A planet gear in a vehicle's wheel drive needs a pin to turn on, fixed at one end only in a rotating carrier. From the carrier's face as datum, the carrier offers an 8 mm reamed hole 10 mm deep, and on the other side there is 19.5 mm of room before a fixed wall. The pin carries a 14 mm wide planet on a drawn-cup needle bearing for a 10 mm shaft, which has no inner ring, between two thrust washers 24 mm across and 1 mm thick; the set needs 0.4 mm of end play and must not slide off. The peak load is 593 N across the pin at the planet's middle, in gear oil, and 3,000 pins are made a year.

With no inner ring, the needles run on the pin itself. It is therefore turned from 16MnCr5, case-hardened, and ground to 10 mm h5 where they roll.

The journal is 14 + 2 + 0.4 = 16.4 mm long. A head 16 mm across and 2 mm thick keeps the outer washer on, and the whole stands 18.4 mm from the carrier, 1.1 mm short of the wall. One solid piece needs no clip in that gap.

At the other end a spigot of 8.03 mm is pressed through the full 10 mm of the carrier. The step from 10 mm stops on the carrier's face and so sets the end play. The spigot's root is the weakest section: 593 N × 8.2 mm / 50.8 mm³ = 96 MPa, which is modest for this steel. A 0.5 mm chamfer starts the press.

The model, in CadQuery:

```python
"""First planet pin."""

import cadquery as cq

EDGE = 0.5
PRESS = 0.03
END_PLAY = 0.4  # of the planet and its washers; the planet's width and the journal's length are held to 0.05
WASHER_T = 1
PLANET_1_W = 14
NEEDLE_1 = (10, 14, 12)
PIN_1_HEAD, PIN_1_SPIGOT = (16, 2), 8
CARRIER_T = 10
JOURNAL_L = PLANET_1_W + 2 * WASHER_T + END_PLAY

result = (
    cq.Workplane("XY")
    .workplane(offset=-JOURNAL_L - PIN_1_HEAD[1])
    .circle(PIN_1_HEAD[0] / 2)
    .extrude(PIN_1_HEAD[1])
    .faces("<Z")
    .edges()
    .chamfer(EDGE)
    .union(cq.Workplane("XY").circle(NEEDLE_1[0] / 2).extrude(-JOURNAL_L))
    .union(
        cq.Workplane("XY")
        .circle((PIN_1_SPIGOT + PRESS) / 2)
        .extrude(CARRIER_T)
        .faces(">Z")
        .edges()
        .chamfer(EDGE)
    )
)
```
